We need 3,000 covers a year for one end of an air cylinder that works at up to 8 bar, at -20 to 80 °C. Taking the bore's axis at the cylinder's end face as datum and looking from outside, the bore's mouth is 82 mm wide, a 4 mm air passage opens 39.5 mm to the left and 24.5 mm down, and four M6 threads lie at ±32 mm across and ±35.5 mm up and down. The cover must lead air from the passage into the bore and seal both from outside; the piston stops at least 5 mm inside the face, the cylinder's outline reaches 57 mm left, 46 mm right and 53.5 mm up and down, and there is 46 mm of room outwards.

Air at 8 bar pushes on the area inside the seal, about 85 mm wide, with 0.8 x π x 42.5² = 4.5 kN, about 1.1 kN for each screw. Die-cast A380 comes out of the tool with its outline and hollow crown.

One O-ring does both sealing jobs. Its groove, 2.7 mm wide and 1.5 mm deep, runs round the bore and loops out round the passage like a keyhole, and squeezes a 2 mm cord by 25%. Inside the loop, a slot 4 mm wide and 3 mm deep joins the passage to the bore, so the cylinder's mouth needs no notch that could cut a piston seal.

The flange is 8 mm thick under the screw heads. The crown stands 28 mm high and is hollowed to a wall of 4 mm at the middle of its top and about 4.7 mm round its side, which keeps the casting even. The flange's edge has 1.5° of draft.

CAD program (FreeCAD, mm):

```python
"""Far end cap."""

import FreeCAD as App
import Part
from FreeCAD import Vector
from math import acos, atan2, copysign, cos, degrees, radians, sin, sqrt, tan

CLEAR = {3: 3.6, 5: 5.5, 6: 6.6, 8: 9}
DRAFT = 1.5
PLAY = 0.1
GROOVE_W, GROOVE_H = 2.7, 1.5  # for a 2 mm cord in a face
HALF_H = 53.5
SIDE = 46
AIR_PAD = 57
SHOULDER = 42.5
PLATE_W = 78
SECTION = [(-33, -HALF_H, 2), (33, -HALF_H, 2), (33.5, -44, 1.5), (AIR_PAD, -SHOULDER - 1, 2.5), (AIR_PAD, 3, 2.5), (SIDE, 5, 4),
           (SIDE, SHOULDER + 1, 2.5), (25.5, SHOULDER + 1, 3), (23.5, HALF_H, 3.5), (-23.5, HALF_H, 3.5), (-25.5, SHOULDER + 1, 3),
           (-40, SHOULDER + 1, 3.5), (-40, 24, 6), (-SIDE - 2, 0, 45), (-40, -24, 6), (-40, -SHOULDER - 1, 3.5), (-33.5, -44, 1.5)]
CAP_SCREWS = [(x, y) for x in (-32, 32) for y in (-35.5, 35.5)]
FLANGE_T, PLATE_T, CROWN_FOOT, CROWN_R, CROWN_EDGE, CROWN_H, CROWN_WALL = 6.5, 8, 42, 38, 24.5, 28, 4
PASSAGE_D = 4
PASSAGE = (39.5, -24.5)
CAP_RING_R = 42.35
LOOP_R = 7
LOOP_AT = 44.5
DUCT_DEPTH = 3


def polar(r, angle):
    return r * cos(radians(angle)), r * sin(radians(angle))


def contour(points):
    """A wire through points; a third number is the radius of the arc that ends there, clockwise if positive."""
    edges = []
    for a, b in zip(points, points[1:] + points[:1]):
        start, end = Vector(*a[:2]), Vector(*b[:2])
        if len(b) > 2:
            r, chord = b[2], end - start
            sagitta = copysign(abs(r) - sqrt(r * r - chord.Length ** 2 / 4), r)
            middle = (start + end) * 0.5 + Vector(-chord.y, chord.x, 0).normalize() * sagitta
            edges.append(Part.Arc(start, middle, end).toShape())
        else:
            edges.append(Part.LineSegment(start, end).toShape())
    return Part.Wire(edges)


def rounded(corners, inset=0.0):
    """The contour points of a counterclockwise polygon with a radius at each corner, or of its inward offset."""
    points = []
    for a, (x, y, r), b in zip(corners[-1:] + corners, corners, corners[1:] + corners[:1]):
        u, v = (Vector(p[0] - x, p[1] - y, 0).normalize() for p in (a, b))
        turn = u.cross(v).z
        corner = Vector(x, y, 0) - (u + v) * (inset / turn)
        r += copysign(inset, turn)
        back = r / tan(u.getAngle(v) / 2)
        start, end = corner + u * back, corner + v * back
        points += [(start.x, start.y), (end.x, end.y, copysign(r, turn))]
    return points


def drafted(corners, z, height, taper, radius):
    """A slab with drafted sides and a fillet round its top."""
    foot = contour(rounded(corners)).translated(Vector(0, 0, z))
    top = contour(rounded(corners, height * tan(radians(taper)))).translated(Vector(0, 0, z + height))
    slab = Part.makeLoft([foot, top], True, True)
    return slab.makeFillet(radius, [e for e in slab.Edges if e.CenterOfMass.z > z + height - 0.01])


def crown(inset, foot):
    """The end cap's domed cone, or the room in it."""
    r, edge, rise = CROWN_R - inset, CROWN_EDGE - inset, CROWN_H - CROWN_EDGE
    profile = contour([(0, foot), (CROWN_FOOT - 0.75 * inset, foot), (r, edge), (0, edge + rise, -(r * r + rise * rise) / (2 * rise))])
    profile = profile.rotated(Vector(0, 0, 0), Vector(1, 0, 0), 90)
    dome = Part.Face(profile).revolve(Vector(0, 0, 0), Vector(0, 0, 1), 360)
    return dome.makeFillet(2, [e for e in dome.Edges if all(abs(v.Z - edge) < 0.1 for v in e.Vertexes)])


def end_cap_casting(side):
    """side: 1 for the near end, -1 for its mirror image at the far end."""
    flange = drafted([(side * x, y, r) for x, y, r in SECTION[::side]], 0, FLANGE_T, DRAFT, 0.7)
    x, y = PLATE_W / 2, SHOULDER
    plate = drafted([(-x, -y, 4), (x, -y, 4), (x, y, 4), (-x, y, 4)], FLANGE_T, PLATE_T - FLANGE_T, 15, 1)
    casting = flange.fuse(plate).removeSplitter()
    casting = casting.fuse(crown(0, FLANGE_T)).removeSplitter()
    cone = max((f for f in casting.Faces if type(f.Surface) is Part.Cone), key=lambda f: f.Area)
    casting = casting.makeFillet(0.8, [e for e in cone.Edges if e.CenterOfMass.z < PLATE_T + PLAY])
    return casting.cut(crown(CROWN_WALL, -1))


def keyhole(side, out=0.0):
    """The line of an end cap's O-ring, or one further out: round the bore, with a loop round the air passage."""
    way, r, far = degrees(atan2(PASSAGE[1], side * PASSAGE[0])), CAP_RING_R + out, CAP_RING_R + LOOP_R
    eye, swing = Vector(*polar(LOOP_AT, way)), degrees(acos((far ** 2 + LOOP_AT ** 2 - 4 * LOOP_R ** 2) / (2 * far * LOOP_AT)))
    p, q = (eye + (Vector(*polar(far, way + s * swing)) - eye).normalize() * (LOOP_R + out) for s in (-1, 1))
    return [(*polar(r, way - swing), -r), (p.x, p.y, LOOP_R - out), (q.x, q.y, -LOOP_R - out), (*polar(r, way + swing), LOOP_R - out),
            (*polar(r, way + 180), -r)]


side = -1

passage = Vector(side * PASSAGE[0], PASSAGE[1], 0)
cap = end_cap_casting(side)

groove, core = (Part.Face(contour(keyhole(side, out))).extrude(Vector(0, 0, GROOVE_H)) for out in (GROOVE_W / 2, -GROOVE_W / 2))
cap = cap.cut(groove.cut(core))

inner = passage * 0.6
along = Vector(passage).normalize() * (PASSAGE_D / 2)
across = Vector(-along.y, along.x, 0)
slot = Part.Wire([
    Part.LineSegment(inner - across, passage - across).toShape(),
    Part.Arc(passage - across, passage + along, passage + across).toShape(),
    Part.LineSegment(passage + across, inner + across).toShape(),
    Part.Arc(inner + across, inner - along, inner - across).toShape(),
])
cap = cap.cut(Part.Face(slot).extrude(Vector(0, 0, DUCT_DEPTH)))  # leads the passage's air behind the piston

for x, y in CAP_SCREWS:
    cap = cap.cut(Part.makeCylinder(CLEAR[6] / 2, PLATE_T, Vector(x, y, 0)))

result = cap
Part.show(result)
```
